- The finger grip on the pin that locks a helicopter's battery in place. A crew member, perhaps in gloves, turns the pin about eight times at each battery change.
- It sits on the pin's seat, 7.54 mm in diameter and 3 mm long, between a short taper and a 9 mm head. It must never slip or come off there.
- The body's skin lies 1.5 mm inboard of the seat, and a rubber grommet stands 1.2 mm proud of it. The grip sweeps over both in every turn.
- Finger torque only. Rain, mud and knocks.
- 120 a year.

Eight turns by gloved fingers call for a wing, not a knurled knob. A flat one does it: laser-cut from 3 mm 6061, which fills the pin's seat exactly, then anodised against the weather.

The outline is a plain slot shape 12 mm wide and 23 mm long, so no corner catches a glove. The hole sits near one end. The wing reaches 17 mm from the pin's axis on one side and 6 mm on the other, which gives the fingers a lever. It does not show whether the pin is home, since it points the same way again after every turn. The gap behind it does: each turn out widens that by 0.7 mm, the pitch of the pin's M4 thread.

The hole is reamed to 7.5 mm, and 0.04 mm of interference holds the tag on the pin without a screw that could shake loose. Around the hole 2.25 mm of metal remains. Being flat, the tag turns 0.3 mm clear of the grommet.

The part in CadQuery (millimetres):

```python
"""Latch tag. The wing by which the pin is turned."""

import cadquery as cq

TAG_T = 3
TAG_SEAT = 7.5

tag = (
    cq.Workplane("XY")
    .moveTo(0, -5.5)
    .slot2D(23, 12, 90)
    .extrude(TAG_T)
    .faces(">Z")
    .workplane(origin=(0, 0, TAG_T))
    .hole(TAG_SEAT)
)

result = tag
```
